The camera lift of our pipe crawler has a passive lower arm on each side. I need the bracket that holds the right arm's rear pivot on the deck.

Take the pivot's axis as datum, with x forward and z up; y counts from the vehicle's middle plane, here to the right. The deck's top is at z -12. It is 5 thick and lies on the hull's side wall from y 38 to the flank at y 56; a 2 mm chamfer along its upper edge ends the flat top at y 54. The arm's bush turns on a 10 mm pin, 20 long, from y 34 to 54, with its ends chamfered 0.6. The bush begins at y 36, and its flange ends at y 45.9. The driven upper arm has a boss of 20 mm radius around x -50, z 23, reaching y 49. If the camera jams against a pipe's roof, the arm pushes along its length with about 450 N. The bracket gets wet and gritty. Build rate is 150 a year.

Between the bush and the hull's flank there are about 10 mm, so the bracket is a 9.9 mm slab of 6061-T6, milled in profile and clear anodised.

The pin is pressed into a hole 7.9 deep that stops 2 mm short of the outer face, so it can't wander out toward the wheels. A 4 mm hole goes on through for a punch, to drive it out for service. The hole's lead-in and the pin's chamfer leave a seat 6.8 long. With the bush's middle 9 mm off the seat's middle, 450 N gives 6.6 + 52.6 = 59 MPa at the seat's edge.

A foot 131 long spreads the load along the deck. Three M4 screws stand in it in a row. Two go on through the deck into the hull's wall. The third holds the bracket to the deck alone, so deck and lift come off together once the long ones and the deck's own screws are out.

Metal rises above the foot only round the pin, and in a low horn at the front with a scoop behind it.

CAD program (build123d, mm):

```python
"""Right bracket. The pivot's axis lies on x 0, z 0; y points left here, so the bracket lies at negative y."""

from functools import cache
from build123d import *

AXLE_Z = 75
LINK_Z = 132
CLEAR = {2: 2.4, 2.5: 2.9, 3: 3.4, 4: 4.5, 5: 5.5}
COUNTERBORE = {2.5: 5, 3: 6, 4: 7.5, 5: 9.5}
LEAD_IN = 0.5
PRESS_FIT = 0.03
HULL_Y = 56
HULL_TOP = 40
DECK_T = 5
DECK_TOP = HULL_TOP + DECK_T
LINK_PIN_D = 10
LINK_PIN_TO = 54
BRACKET_FROM, BRACKET_SEAT = 46.1, -4
BRACKET_Y = (BRACKET_FROM + HULL_Y) / 2 - 0.5
BRACKET_SADDLE = (75, 0.5, 26, 13)  # the scoop behind its front horn: middle, length and width
THROUGH_SCREWS, BRACKET_SCREW = (-18.5, 56), 26  # two go on through the deck into the hull; the third keeps the bracket on the deck
BELOW = (Align.CENTER, Align.CENTER, Align.MAX)


def level(z, way=1):
    """A face that looks up (or down); its points are x, y."""
    return lambda x=0, y=0: Location(Plane((x, y, z), (1, 0, 0), (0, 0, way)))


def flank(y, way):
    """A face that looks left (1) or right (-1); its points are x, z."""
    return lambda x=0, z=0: Location(Plane((x, y, z), (1, 0, 0), (0, way, 0)))


def drill(places, d, depth):
    with Locations(*places):
        Cylinder(d / 2, depth, align=BELOW, mode=Mode.SUBTRACT)


def counterbore(places, m, seat, through):
    drill(places, COUNTERBORE[m], seat)
    drill(places, CLEAR[m], through)


def countersink(places, d, head, through):
    drill(places, d, through)
    with Locations(*places):
        Cone(d / 2, head / 2, (head - d) / 2, align=BELOW, mode=Mode.SUBTRACT)


def fit_bore(places, d, depth):
    """The bore for a bearing, bush, pin or spigot, with its lead-in."""
    countersink(places, d, d + 2 * LEAD_IN, depth)


BRACKET_FOOT = AXLE_Z + DECK_TOP - LINK_Z


@cache
def make_right_bracket():
    with BuildPart() as bracket:
        with BuildSketch(Plane.XZ.offset(BRACKET_FROM)) as side:
            Polygon((-27, BRACKET_FOOT), (104, BRACKET_FOOT), (94, 4), (85, 4), (85, 0), (16, 0), (8, 10), (-8, 10), (-16, 0), (-27, 0), align=None)
            fillet([v for v in side.vertices() if v.Y > BRACKET_FOOT + 1 and -20 < v.X < 80 or v.X == 94], 5.5)
            with Locations(BRACKET_SADDLE[:2]):
                SlotOverall(*BRACKET_SADDLE[2:], mode=Mode.SUBTRACT)
        extrude(amount=HULL_Y - BRACKET_FROM)
        fit_bore([flank(-BRACKET_FROM, 1)()], LINK_PIN_D - PRESS_FIT, LINK_PIN_TO - BRACKET_FROM)  # blind, so that the pin is captive
        drill([flank(-BRACKET_FROM, 1)()], 4, HULL_Y - BRACKET_FROM)  # for a punch
        counterbore([level(10)(x, -BRACKET_Y) for x in (*THROUGH_SCREWS, BRACKET_SCREW)], 4, 10 - BRACKET_SEAT, 10 - BRACKET_FOOT)
    return bracket.part


result = make_right_bracket()
```
